- Encloses the motor and fan of a compressor above its tank, guides the cooling air, and keeps fingers off the fan.
- Datum: the motor's axis where the cylinder's centreline crosses it; distances run rearward.
- Fan blades: 124 mm across, from 233 to 249 mm.
- Motor: 144 mm across, 162 mm over the roots of its two posts; its rear wall, at 213.5 mm, keeps fingers out of the space in front of the fan, but has eight windows that let air into the motor.
- Fixing: two posts 75 mm to each side, level with the axis, end faces at 232 mm, tapped M5.
- Tank: 237 mm across, parallel to the motor, its axis 223 mm below.
- An upper hood laps over this part's sides from 52 mm up, and behind 210 mm from 15 mm up; its inner walls are 86.5 mm from the middle. Across the back it ends at 44 mm up, as far as 68 mm to each side. Two 4.2 mm tapping screws hold it at the back, 55 mm to each side and 51 mm up.
- On the left, seen from the front, a hot 10 mm pipe leaves at 60 mm, 34 mm up, and a 21 mm cable gland at 62 mm, level with the axis.
- The motor is in place first.
- 20,000 a year.

The cowl slides on from behind, so it is shaped to draw along the motor's axis too. It is one injection moulding in flame-retardant PP with a 2.5 mm skin.

The rear wall, at 265 mm, has a grille of 6 mm slots, open only opposite the fan. A round duct inside, about 130 mm across, keeps air from slipping past the blade tips. At its front end 30 outlets, each 9.5 mm wide, spread the air but stop a finger.

Below, an apron follows the tank with a 4 mm gap, which closes the way to the fan from underneath.

Two wells in the rear wall reach down to the posts, so short M5 screws can be used. Two bosses with 3.3 mm pilots take the hood's screws.

The left side has a deep open notch. It leaves over 14 mm between the cowl and the hot pipe, and clears the cable gland.

The part in CadQuery (millimetres):

```python
"""Cowl."""

from math import sqrt
import cadquery as cq

TUBE_D = 25
FRAME_Z = 103
SHELL_R = 118.5
TANK_Z = FRAME_Z + TUBE_D / 2 + SHELL_R
BRACKET_Z = 361
SOLE_Z = -96
PUMP_Z = BRACKET_Z - SOLE_Z
FAN_R = 62
POST_X = 75
POST_Y = 232
SKIN = 2.5
COWL_Y, COWL_DRAFT, COWL_TOP, SKIRT_END = (48, 264.8), 0.6, 59, 230
COWL_SIDE = [(86, 80), (86, 14, 2), (93, 10, 8), (94, -15, 200), (90, -74, 24), (63, -74, 1), (63, -130)]
COWL_HEEL = [(SKIRT_END, -140), (SKIRT_END, -86), (SKIRT_END + 22, -75.5), (280, -75), (280, -140)]  # a floor and an apron close it under the fan
REAR_SCREWS, DUCT_Y, APRON_GAP = [(-55, 51), (55, 51)], 216, 4
DUCT_SLOTS = (30, 9.5, 15.5)  # number, width and length of the outlets, which a finger cannot pass


def outline(*corners):
    """A polygon from corners (x, y) or (x, y, fillet radius)."""
    points = [cq.Vector(c[0], c[1], 0) for c in corners]
    face = cq.Face.makeFromWires(cq.Wire.makePolygon(points, close=True))
    for x, y, radius in (c for c in corners if len(c) == 3):
        corner = min(face.Vertices(), key=lambda v: (v.Center() - cq.Vector(x, y, 0)).Length)
        face = face.fillet2D(radius, [corner])
    return face.outerWire()


def both_sides(side):
    """The corners of a right side, followed by their mirror images."""
    return [*side, *[(-x, *rest) for x, *rest in reversed(side) if x]]


def across(y):
    """The x-z plane at y; it faces forward."""
    return cq.Workplane("XZ", origin=(0, y, 0))


def rearward(y):
    """The same plane facing backward, for outlines that are alike on both sides."""
    return cq.Workplane(cq.Plane(origin=(0, y, 0), xDir=(-1, 0, 0), normal=(0, 1, 0)))


def peg(start, end, d, end_d=None):
    """A cylinder or cone between two points."""
    start = cq.Vector(*start)
    way = cq.Vector(*end) - start
    if end_d:
        return cq.Solid.makeCone(d / 2, end_d / 2, way.Length, start, way)
    return cq.Solid.makeCylinder(d / 2, way.Length, start, way)


def cowl_body(inset):
    section = outline(*both_sides(COWL_SIDE))
    heel = cq.Workplane("YZ").polyline(COWL_HEEL).close()
    if inset:
        section = section.offset2D(-inset, "intersection")[0]
        heel = heel.offset2D(inset, "intersection")
    body = (
        rearward(COWL_Y[0])
        .placeSketch(cq.Sketch().face(section))
        .extrude(COWL_Y[1] - COWL_Y[0] - inset, taper=COWL_DRAFT)
    )
    body = body.faces(">Y").edges().filter(lambda e: -120 < e.Center().z < 70).fillet(5 - inset)
    return body.cut(heel.extrude(100, both=True))


def cowl_notches():
    """The far one is deeper, for the pipe and the cord's gland."""
    top = [(81, COWL_TOP + 5), (40, COWL_TOP + 5)]
    near = cq.Workplane("YZ").polyline([(40, 8), (COWL_Y[0], 8), (72, 14), *top]).close().extrude(100)
    far = cq.Workplane("YZ").placeSketch(cq.Sketch().face(outline((40, -18), (77, -15, 10), *top))).extrude(-100)
    return near.union(far)


front, back = COWL_Y

# round the fan
duct = (
    cq.Workplane("XY")
    .polyline([(FAN_R + 3, DUCT_Y), (FAN_R + 4.6, DUCT_Y), (FAN_R + 5.1, back - SKIN), (FAN_R + 2.5, back - SKIN)])
    .close()
    .revolve(360, (0, 0, 0), (0, 1, 0))
)
count, width, length = DUCT_SLOTS
duct = duct.cut(
    rearward(DUCT_Y)
    .polarArray(FAN_R + 4, 180 / count, 360, count)
    .rect(6, width)
    .extrude(length, taper=1.5)
)
duct = duct.union(
    across(back - SKIN)
    .pushPoints([(-68.7, 0), (68.7, 0)])
    .rect(6.6, 11)
    .extrude(back - SKIN - POST_Y, taper=0.6)
)

cowl = cowl_body(0).cut(cowl_body(SKIN))
cowl = cowl.intersect(
    cq.Workplane("YZ")
    .polyline([(front, COWL_TOP + 2.5), (back, COWL_TOP), (back, -113.5), (front, -116)])
    .close()
    .extrude(100, both=True)
)
cowl = cowl.cut(peg((0, front, TANK_Z - PUMP_Z), (0, back, TANK_Z - PUMP_Z), 2 * (SHELL_R + APRON_GAP)))
cowl = cowl.cut(cowl_notches()).union(duct)

# fan grille, open only inside the duct
grille = across(back)
for z in range(-53, 40, 9):
    length = sqrt(FAN_R ** 2 - z ** 2) - 2
    grille = grille.pushPoints([(-length / 2 - 2, z), (length / 2 + 2, z)]).slot2D(length, 6)
cowl = cowl.cut(grille.extrude(SKIN))

for x in (-POST_X, POST_X):  # screw wells
    cowl = (
        cowl.union(peg((x, back, 0), (x, POST_Y, 0), 16, 14.8))
        .cut(peg((x, back, 0), (x, POST_Y + SKIN, 0), 11.6, 10.4))
        .cut(peg((x, back, 0), (x, POST_Y, 0), 5.5))
    )
for x, z in REAR_SCREWS:
    cowl = (
        cowl.union(peg((x, back, z), (x, back - 12, z), 8.8, 8.4))
        .cut(peg((x, back, z), (x, back - 12, z), 3.3))
    )

result = cowl
```
